This is the fixed half of a puppet's mouth: a red gum that holds the upper teeth and the jaw's hinge. Datum: the middle of the hinge axis. One is needed.

- Its top lies against a shelf, 22 mm up, which begins 35 ahead of the axis. Two 2.9 x 19 screws, driven from below, enter the shelf by 11 mm, 14 ahead of the axis and 12 to each side.
- Behind the gum, a plywood block for the jaw's servo hangs 9 down from the shelf. It begins 9.3 behind the axis.
- The hinge pin is 2 mm thick. The lower jaw's ears turn on it between 26 and 28.5 to each side, within 4.5 of the axis.
- The glued-in tooth row has a band 1.5 thick, between heights 7 and 20.5. Its outside is half an ellipse, 26.8 to each side and 43.3 deep, centred 14.5 ahead.
- Fourteen teeth, 7 to 11 wide, have roots up to height 15.5 in front and 10.5 at the rear.
- A stalled jaw pushes the pin up with 24 N, or down while the front teeth press up with 6.

The tooth row sets the outline. A 1.5 mm wall with 0.2 mm of glue gap round the band makes the gum 57 mm wide and puts its front 59.5 ahead of the axis. Its sides run on to 8.5 behind the axis, past the hinge ears, and stop 0.8 short of the servo's block, so it is 68 long. A lip, 1.2 thick and 4.5 high, closes the groove on the inside, so the row stands by itself while the glue sets. The rim is scalloped round each tooth, as a gum is.

Red resin, printed palate down, gives the scallops and the hollow in one piece without tools.

The hinge ears stand just inside the lower jaw's, with a 0.3 mm gap. Each is 2.5 wide and tied to the side wall above the moving ear. At 12 N an ear, the pin presses with 12 / (2.5 x 2) = 2.4 MPa. An upward push goes into the shelf. A downward one levers about the shelf's front edge, and the two screws share (24 x 35 + 6 x 24) / 21 = 47 N.

Two 7 mm bosses, 8 deep, leave those screws their 11 mm of thread.

The part in CadQuery (millimetres):

```python
"""Upper gum."""

import cadquery as cq

WALL_H = 60
SMALL_CLEAR = 3.2
LEAD_IN = 0.3
HINGE_Y = 35
HINGE_Z = 38
ARCH_HALF, ARCH_Y = 28.5, -14.5  # half the width, and where the sides turn into the ellipse
GUM_WALL, GUM_LIP, GUM_LIP_H, GUM_REAR, GUM_CORNER = 1.5, 1.2, 4.5, 8.5, 3.8
GUM_RIM, GUM_DISH = 5, 0.4  # the shallow dish in the upper gum's top, before the shelf
ROW_BAND = 1.5
ROW_PLAY = 0.2
TOOTH_CROWD = 1.03
UPPER = dict(depth=45, back=WALL_H - HINGE_Z, bite=4.5, rim=(10, 5.5), edge=1.5,
             teeth=[(9.2, 4, 11), (7.8, 4, 9.5), (7.6, 4.5, 9), (7.2, 5.5, 9), (8, 6, 8.5), (10.5, 7, 7.5), (11, 7, 6)])
HINGE_SEAT = 2.2
UPPER_EAR_R = 3.5
EAR_WIDE = 2.5
EAR_GAP = 0.3
GUM_SCREWS, GUM_BOSS_D, GUM_BOSS_H = [(-12, -14), (12, -14)], 7, 8


def arch(jaw, z, inset=0.0, rear=GUM_REAR):
    """The gum's plan at height z, inset from its outside: half an ellipse with straight sides."""
    half = ARCH_HALF - inset
    return (
        cq.Workplane("XY", origin=(0, 0, z))
        .moveTo(0, ARCH_Y)
        .ellipseArc(half, jaw["depth"] - inset, 180, 360, startAtCurrent=False)
        .lineTo(half, rear)
        .lineTo(-half, rear)
        .close()
    )


def rim_height(jaw, y):
    front, hinge = jaw["rim"]
    return hinge + (front - hinge) * y / (ARCH_Y - jaw["depth"])


def tooth_places(jaw):
    """For each tooth of the right side: its upright plane at the bite (x along the row, y up), and its rows from the crown to the root."""
    front = cq.Edge.makeEllipse(
        ARCH_HALF, jaw["depth"], pnt=cq.Vector(0, ARCH_Y, 0), angle1=270, angle2=360
    )
    side = cq.Edge.makeLine(cq.Vector(ARCH_HALF, ARCH_Y, 0), cq.Vector(ARCH_HALF, GUM_REAR, 0))
    path, along, places = cq.Wire.assembleEdges([front, side]), 0, []
    length = path.Length()
    for wide, _, high in jaw["teeth"]:
        at = (along + wide / 2) / length
        along += wide
        point, tangent = path.positionAt(at), path.tangentAt(at)
        crown = abs(rim_height(jaw, point.y) - jaw["bite"])
        root = high - crown
        # height, width
        rows = [(max(crown - 0.5, 0.42 * high), TOOTH_CROWD * wide), (high - 0.5 * root, 0.82 * wide),
                (high - 0.15 * root, 0.52 * wide), (high, 0.2 * wide)]
        plane = cq.Plane(
            origin=point + cq.Vector(0, 0, jaw["bite"]),
            xDir=tangent,
            normal=tangent.cross(cq.Vector(0, 0, 1)),
        )
        places.append((plane, rows))
    return places


def gum_shell(jaw):
    """A cup with a groove for the tooth row, and a scallop for each tooth."""
    floor, nose = jaw["back"] - GUM_WALL, ARCH_Y - jaw["depth"]
    groove = GUM_WALL + ROW_BAND + 2 * ROW_PLAY
    gum = (
        arch(jaw, jaw["back"])
        .extrude(jaw["bite"] - jaw["back"])
        .edges("|Z and >Y")
        .fillet(GUM_CORNER)
        .faces(">Z")
        .edges()
        .fillet(jaw["edge"])
    )
    hollow = (
        arch(jaw, floor, GUM_WALL, GUM_REAR - GUM_WALL)
        .extrude(-ARCH_HALF)
        .edges("|Z and >Y")
        .fillet(GUM_CORNER - GUM_WALL)
    )
    lip = (
        arch(jaw, floor, groove, GUM_REAR - GUM_WALL / 2)
        .extrude(-GUM_LIP_H)
        .cut(arch(jaw, floor, groove + GUM_LIP).extrude(-GUM_LIP_H))
    )
    rim = cq.Plane(
        origin=(0, 0, jaw["rim"][1]),
        xDir=(1, 0, 0),
        normal=(0, jaw["rim"][0] - jaw["rim"][1], -nose),
    )
    below = cq.Workplane(rim).rect(4 * WALL_H, 4 * WALL_H).extrude(-WALL_H)
    gum = gum.cut(hollow).union(lip).cut(below)

    for plane, rows in tooth_places(jaw):
        side = [(wide / 2 + ROW_PLAY, high) for high, wide in rows]
        top, mouth = (0, rows[-1][0] + 2 * ROW_PLAY), (side[0][0], -1)
        scallop = (
            cq.Workplane(plane)
            .spline([*side[:-1], top, *[(-u, v) for u, v in side[-2::-1]]])
            .lineTo(-mouth[0], mouth[1])
            .lineTo(*mouth)
            .close()
            .extrude(groove - 2 * ROW_PLAY, both=True)
        )
        gum = gum.cut(scallop).cut(scallop.mirror("YZ"))
    return gum


UPPER_EAR_X = ARCH_HALF - EAR_WIDE - EAR_GAP


def ear_faces(x):
    """Where the hinge pin, pushed in from the right, enters a pair of ears whose outer faces lie at x."""
    return [cq.Workplane("YZ", origin=(at, 0, 0)) for at in (x, EAR_WIDE - x)]


gum = gum_shell(UPPER)

dish = (
    arch(UPPER, UPPER["back"], GUM_RIM)
    .extrude(-GUM_DISH)
    .cut(cq.Workplane("XY", origin=(0, 0, UPPER["back"])).box(2 * ARCH_HALF, 2 * HINGE_Y, 4 * GUM_DISH))
)
gum = gum.cut(dish)

for face in ear_faces(UPPER_EAR_X):
    ear = (
        face.moveTo(-UPPER_EAR_R, UPPER["back"] - GUM_WALL)
        .lineTo(-UPPER_EAR_R, 0)
        .threePointArc((0, -UPPER_EAR_R), (UPPER_EAR_R, 0))
        .lineTo(UPPER_EAR_R, UPPER["back"] - GUM_WALL)
        .close()
        .extrude(-EAR_WIDE)
        .moveTo(0, 0)
        .cskHole(HINGE_SEAT, HINGE_SEAT + 2 * LEAD_IN, 90, depth=EAR_WIDE + 1)
    )
    gum = gum.union(ear)

for side in (-1, 1):
    tie = cq.Workplane(
        "XY", origin=(side * (ARCH_HALF - EAR_WIDE + EAR_GAP), 0, UPPER["rim"][1] + 1)
    ).box(
        EAR_WIDE, 2 * UPPER_EAR_R, UPPER["back"] - GUM_WALL - UPPER["rim"][1] - 1,
        centered=(True, True, False),
    )
    gum = gum.union(tie)  # ties each ear to the wall

top = (0, 0, UPPER["back"])
bosses = cq.Workplane("XY", origin=top).pushPoints(GUM_SCREWS).circle(GUM_BOSS_D / 2).extrude(-GUM_BOSS_H)
holes = cq.Workplane("XY", origin=top).pushPoints(GUM_SCREWS).circle(SMALL_CLEAR / 2).extrude(-GUM_BOSS_H)
gum = gum.union(bosses).cut(holes)

result = gum
```
